- This is the negative terminal of a row of AA cells in a toy. It carries the spring that presses on the cell, and a lead is soldered to it outside the bay.
- Heights run from the bay's floor. The cell's axis is at 7.25 mm; the bay is 15.2 mm deep and open at the top.
- Slot at the bay's end: 0.32 mm thick, between dividers 13.6 mm apart that rise to 4.05 mm. A ledge at 1.25 mm carries the part.
- Opening in the floor, beneath the slot and in line with the cell's axis: 3.4 x 1.2 mm, through a 1.5 mm wall.
- Coil spring: 4.6 mm inside, 0.5 mm wire, pushing with about 7 N.
- Current: up to 1.4 A with the motors stalled.
- It must stay in its slot when the cells are out.
- Needed: 400,000 a year.

The slot sets the thickness, so I stamp the part from 0.3 mm DC01 strip and nickel-plate it for solder and contact.

The plate is 13.3 x 12 mm. Standing on the ledge, its middle lies on the cell's axis. There a collar is drawn up, 4.6 mm outside and 0.6 mm high. The spring's last coil sits round it and is crimped on.

Barbs stand 0.25 mm out from the side edges. Across the lower pair the part measures 13.8 mm in a 13.6 mm gap, so they bite into the plastic. Their slopes lead in, and their square ends resist pulling out.

A tag 3 mm wide and 5.8 mm long passes through the floor and stands about 3 mm beyond it, with a 1.2 mm hole for the lead. The narrowest metal, beside that hole, is 1.8 × 0.3 = 0.54 mm². At 1.4 A it carries 2.6 A/mm², which is harmless.

The part in FreeCAD (millimetres):

```python
"""Minus contact. The origin is the middle of the plate's back, 7.25 above the bay's floor; y points up, z toward the cell."""

import FreeCAD as App
import Part
from FreeCAD import Vector

STRIP_T = 0.3
CONTACT_W = 13.3
CONTACT_H = 12
CONTACT_CORNER = 0.5
TAG_W, TAG_L, TAG_HOLE_D = 3, 5.8, 1.2
TAG_HOLE_AT = 1.3 - TAG_L - CONTACT_H / 2
BARB = [(0, 5), (0.25, 4), (0.25, 3.7)]  # out from a contact's edge, and away from its middle
COLLAR_BORE, COLLAR_H = 4.3, 0.6  # a collar for the spring at minus


def both_sides(points):
    """An outline from its +a half."""
    return [*points, *((-a, b) for a, b in points[::-1] if a)]


def rounded_strip(width, height, y=0):
    """A strip with rounded corners, centred on (0, y)."""
    box = Part.makeBox(width, height, STRIP_T, Vector(-width / 2, y - height / 2, 0))
    corners = [e for e in box.Edges if e.BoundBox.ZLength > STRIP_T / 2]
    return box.makeFillet(CONTACT_CORNER, corners)


collar = 0

reach = CONTACT_W / 2
outline = [Vector(x, y, 0) for x, y in both_sides([(reach + out, up) for out, up in BARB[::-1]])]
barbs = Part.Face(Part.makePolygon(outline + outline[:1])).extrude(Vector(0, 0, STRIP_T))

plate = rounded_strip(CONTACT_W, CONTACT_H).multiFuse([
    barbs,
    barbs.mirror(Vector(0, 0, 0), Vector(0, 1, 0)),
    rounded_strip(TAG_W, 2 * TAG_L, -CONTACT_H / 2),
]).removeSplitter()
plate = plate.cut(Part.makeCylinder(TAG_HOLE_D / 2, STRIP_T + 2, Vector(0, TAG_HOLE_AT, -1)))

plate = plate.fuse(Part.makeCylinder((COLLAR_BORE + STRIP_T) / 2, STRIP_T + COLLAR_H, Vector(collar, 0, 0)))
plate = plate.removeSplitter()
plate = plate.cut(Part.makeCylinder(COLLAR_BORE / 2, 4, Vector(collar, 0, -2)))

result = plate.removeSplitter()
Part.show(result)
```
